An operator charges a circuit breaker's spring by pumping a lever through 56°, and this is the lever's steel core, 3,000 a year. It turns on a 14.94 mm shaft, in a 4.4 mm space between a shoulder and a spacer; seen from the right, with angles anticlockwise from the rear, a fixed 7.8 mm stop stands at 38 mm radius and 46°, and the lever carries a pawl pivot with a 5 mm tail at 37 mm and −108°, and spring studs with 3 mm tails at 40 mm and −67° and at 38 mm and 90°; the pivot and the first stud stand on its left face, the other stud on its right. The plastic grip takes 2.9 mm screws 42 mm in front of the shaft and 122 mm above it, and 41 mm in front and 30 mm above; the hand may pull with 250 N, 120 mm up, toward the front.

Everything this lever carries can be fixed to one face or the other of a plate, so it is one flat piece: 4 mm S355, laser-cut, with the shaft's bore reamed to 15 mm, then zinc plated. The 4 mm leaves 0.4 mm of end play in its space.

A disc of 94 mm gathers the pivot, the studs and the stop. An 8 mm wide curved slot at 38 mm radius runs over the fixed stop and limits the stroke to 56° both ways. A full pull brings 250 N × 120 / 38 = 790 N onto that stop, and 5 mm of plate remains outside the slot.

The arm rises at the front, where the grip is. It tapers to about 11 mm, with a 30 mm radius into the narrow part. There, 93 mm up, the pull bends it with 250 × 27 = 6,750 N·mm, about 90 MPa.

The holes for the pivot and studs are countersunk on the side away from each piece, so that their tails can be spun over flush.

The part in build123d (millimetres):

```python
"""Handle plate. The shaft's axis is x, which points to the right; y points to the rear and z up.
The plate's left face lies at x = 54, measured from the breaker's middle."""

from math import atan2, cos, degrees, dist, radians, sin, tan
from build123d import *

ADD = Mode.ADD
CUT = Mode.SUBTRACT
ORIGIN = (0, 0)


def polar(centre, radius, angle):
    return centre[0] + radius * cos(radians(angle)), centre[1] + radius * sin(radians(angle))


def heading(start, end):
    return degrees(atan2(end[1] - start[1], end[0] - start[0]))


def swung(point, centre, angle):
    return polar(centre, dist(point, centre), heading(centre, point) + angle)


def seen_from(origin, point):
    return point[0] - origin[0], point[1] - origin[1]


RIVET_HEAD = 1
CLEAR = {3: 3.4, 4: 4.5, 5: 5.5, 6: 6.6, 8: 9, 10: 11, 2.9: 3.2, 3.5: 4, 4.2: 4.6, 4.8: 5.3}
CAM_AXIS = (54, 130)
HANDLE_X, HANDLE_T, HANDLE_STROKE = 54, 4, 56
GRIP_SCREWS = ((12, 252), (13, 160))
FIRST_TOOTH = -62
PAWL_PIVOT = polar(ORIGIN, 37, -38)
PAWL_STUD = (40, 2)
PAWL_ANGLE = (FIRST_TOOTH + 44.5, FIRST_TOOTH - 8)
PAWL_AXES, PAWL_STUDS = ([polar(CAM_AXIS, dist(ORIGIN, p), heading(ORIGIN, p) + a) for a in PAWL_ANGLE] for p in (PAWL_PIVOT, PAWL_STUD))
HANDLE_STOP, HANDLE_STUD = polar(CAM_AXIS, 38, 46), polar(CAM_AXIS, 38, 90)


def side(x):
    return Plane.YZ.offset(x)


def discs(d, *centres, mode=ADD):
    with Locations(*centres):
        Circle(d / 2, mode=mode)


def outline(*corners, r=0, mode=ADD):
    """A polygon with its corners rounded by r, or by their own third number."""
    points = [c[:2] for c in corners]
    if sum(a[0] * b[1] - a[1] * b[0] for a, b in zip(points, points[1:] + points[:1])) < 0:
        points.reverse()
    shape = Face(Wire.make_polygon(points))
    for corner in corners:
        if radius := corner[2] if len(corner) > 2 else r:
            shape = shape.fillet_2d(radius, [shape.vertices().sort_by_distance((*corner[:2], 0))[0]])
    add(shape, mode=mode)


def sector(inner, outer, start, end, mode=ADD):
    i0, i1, i2, o0, o1, o2 = (polar(ORIGIN, r, a) for r in (inner, outer) for a in (start, (start + end) / 2, end))
    add(Face(Wire([Edge.make_line(i0, o0), Edge.make_three_point_arc(o0, o1, o2), Edge.make_line(o2, i2), Edge.make_three_point_arc(i2, i1, i0)])), mode=mode)


def pegs(plane, d, depth, *centres, draft=0, mode=ADD):
    """Round features from a plane, along its normal (against it for a negative depth), narrowing by the draft."""
    far = d / 2 - abs(depth) * tan(radians(draft))
    with Locations(*[plane.location * Pos(*c, depth / 2) * Rot(180 * (depth < 0), 0, 0) for c in centres]):
        Cone(d / 2, far, abs(depth), mode=mode) if draft else Cylinder(d / 2, abs(depth), mode=mode)


def rivet_heads(plane, d, way, *centres, mode=ADD):
    """The flush head of a tail that is spun over, or its countersink."""
    pegs(plane, d + 2 * RIVET_HEAD, way * RIVET_HEAD, *centres, draft=45, mode=mode)


stop, pivot, *studs = (seen_from(CAM_AXIS, p) for p in (HANDLE_STOP, PAWL_AXES[1], PAWL_STUDS[1], HANDLE_STUD))
radius, angle = dist(ORIGIN, stop), heading(ORIGIN, stop)
with BuildPart() as plate:
    with BuildSketch(side(HANDLE_X)):
        discs(94, ORIGIN)
        outline((-46.5, 0), (-47.5, 134, 3), (-36.5, 134, 3), (-36.5, 85, 30), (-12, 42), (-12, 0))
        sector(radius - 4, radius + 4, angle - HANDLE_STROKE, angle, CUT)
        discs(8, stop, swung(stop, ORIGIN, -HANDLE_STROKE), mode=CUT)
        discs(15, ORIGIN, mode=CUT)
        discs(5, pivot, mode=CUT)
        discs(3, *studs, mode=CUT)
        discs(CLEAR[2.9], *[seen_from(CAM_AXIS, p) for p in GRIP_SCREWS], mode=CUT)
    extrude(amount=HANDLE_T)
    for d, place in ((5, pivot), (3, studs[0])):
        rivet_heads(side(HANDLE_X + HANDLE_T), d, -1, place, mode=CUT)
    rivet_heads(side(HANDLE_X), 3, 1, studs[1], mode=CUT)

result = plate.part
```
